- Carries and turns both drive wheels of a small robot vacuum, and takes its torque from a bevel wheel.
- Datum: the axle's mid-point, where the upright drive spindle's axis crosses it.
- Bearings: greased plastic holes of 2.7 mm, 3.2 mm wide, centred at ±16.9 mm.
- Road wheels: pressed on, centred at ±24 mm; their blind 2.46 mm bores end at ±28 mm.
- Bevel wheel: pressed on from one end; 2.96 mm bore; its small end must stop at +3.43 mm.
- Loads: up to 8 N on one wheel; 69 mN m if the motor stalls.
- 133 rpm, indoors, dust and some damp.
- 200,000 a year, assembled without adjusting.

The axle must place three pressed parts without gauges, so its shape provides the stops. I head it from steel wire: turning a collar would waste metal and time at 200,000 a year.

- The running diameter is 2.5 mm, with 0.2 mm of play in the bearings. With 8 N at a lever of 7.1 mm, the bending stress is 32 x 57 / (π x 2.5³) = 37 MPa. The stalled torque adds 22 MPa of shear. Both are low for this steel.
- A collar of 4.2 mm, 1 mm long, stops the bevel wheel at 3.43 mm and so sets the depth of its mesh.
- The bevel wheel's seat is 3 mm thick and 8 mm long. Its larger bore therefore passes the knurled end freely.
- The length is 56 mm, so each end meets the bottom of a road wheel's bore. Chamfers of 0.3 mm lead the wheels on.

The part in CadQuery (millimetres):

```python
"""Axle. Knurled under the wheels and on the bevel wheel's seat, which is thicker, so that the bevel wheel passes the end's knurl freely."""

import cadquery as cq

LEAD = 0.3  # chamfer at each end of the axle
AXLE_D = 2.5
AXLE_L = 56
AXLE_COLLAR = (4.2, 1)
AXLE_SEAT = (3, 8)
BEVEL_MODULE = 0.7
BEVEL_TEETH = (14, 18)
BEVEL_TOES = [0.7 * BEVEL_MODULE * mate / 2 for mate in reversed(BEVEL_TEETH)]  # from the cones' apex


def axle_profile():
    r, end, toe = AXLE_D / 2, AXLE_L / 2, BEVEL_TOES[1]
    (collar, back), (seat, front) = (AXLE_COLLAR[0] / 2, toe - AXLE_COLLAR[1]), (AXLE_SEAT[0] / 2, toe + AXLE_SEAT[1])
    return [(0, -end), (r - LEAD, -end), (r, LEAD - end), (r, back), (collar, back), (collar, toe), (seat, toe), (seat, front), (r, front + 0.6), (r, end - LEAD), (r - LEAD, end), (0, end)]


axle = cq.Workplane("XZ").polyline(axle_profile()).close().revolve(360, (0, 0, 0), (0, 1, 0))

result = axle
```
